- Holds the inner ring of a spindle's rear bearing against a shoulder on the shaft. 200 are needed a year.
- The shaft ends in an M20 x 1 thread, which runs from 0.5 to 9 mm beyond the bearing.
- The inner ring is 20 mm in the bore and about 27 mm outside. The outer ring, from about 34.7 mm outward, stands still; the seal between them is set back 0.5 mm.
- Room behind the bearing: a fixed lid leaves a pocket 34 mm across and 10 mm deep. Nothing that turns may touch it.
- Cutting forces along the axis end in the front bearings. A spring of 100 N pushes this bearing towards the shoulder.
- It turns at up to 25,000 rpm, with starts and braking in about 10 s, and must neither loosen nor upset the balance.
- It is tightened from the shaft's end, and comes off again when bearings are changed. Both are done with the shaft out of the housing, where the nut's rim can be reached from the side.
- Clean, dry space.

The thread has to stay put at 25,000 rpm and still come undone for new bearings. A lock washer with one bent tab would unbalance the shaft.

I use a round nut of 42CrMo4, turned, ground on its face and blackened. At 32 mm it clears the lid by 1 mm all round and stays inside the standing outer ring. It is 8 mm long, which leaves 2 mm to the lid's floor.

An M4 thread runs straight across the middle and takes two opposite set screws with brass tips. They grip the shaft's thread without marking it, and they balance each other. The 6 mm wall hides a 5 mm screw completely. At speed each screw pulls outward with 0.0004 kg x 0.0125 m x 2618² = 34 N, which its thread holds easily.

Four 3 mm holes in the rear face, 4 mm deep, take a pin spanner from the shaft's end.

CAD program (build123d, mm):

```python
"""Rear locknut. Its rear face, with the pin holes, is at z = 0; the face at z = 8 presses on the bearing."""

from build123d import *

M4 = (4, 0.7)
REAR_THREAD = (20, 1)
EDGE = 0.5
NUT_T = 8
REAR_NUT_D = 32
PIN_HOLE_D, PIN_HOLE_DEPTH, PIN_HOLES = 3, 4, 4


def half_section(*corners):
    """The sketch of a turned shape from its (diameter, z) corners."""
    with BuildSketch(Plane.XZ) as section:
        Polygon(*[(d / 2, z) for d, z in corners], align=None)
    return section.sketch


def ring(inner, outer, z, length, mode=Mode.ADD):
    revolve(half_section((inner, z), (outer, z), (outer, z + length), (inner, z + length)), Axis.Z, mode=mode)


def rims(piece, *corners):
    """The circular edges at these (diameter, z) corners."""
    return [e for e in piece.edges().filter_by(GeomType.CIRCLE) for d, z in corners
            if abs(2 * e.radius - d) < 1e-3 and (e.arc_center - Vector(0, 0, z)).length < 1e-3]


def pin_holes(thread, outside):
    return PolarLocations((thread[0] + outside) / 4, PIN_HOLES, 45).locations


thread = REAR_THREAD
outside = REAR_NUT_D

with BuildPart() as nut:
    ring(thread[0], outside, 0, NUT_T)
    chamfer(rims(nut, (outside, 0)), EDGE)
    with Locations(pin_holes(thread, outside)):
        Hole(PIN_HOLE_D / 2, PIN_HOLE_DEPTH)
    with Locations(Plane.YZ), Locations((0, NUT_T / 2)):
        Hole(M4[0] / 2)

result = nut.part
```
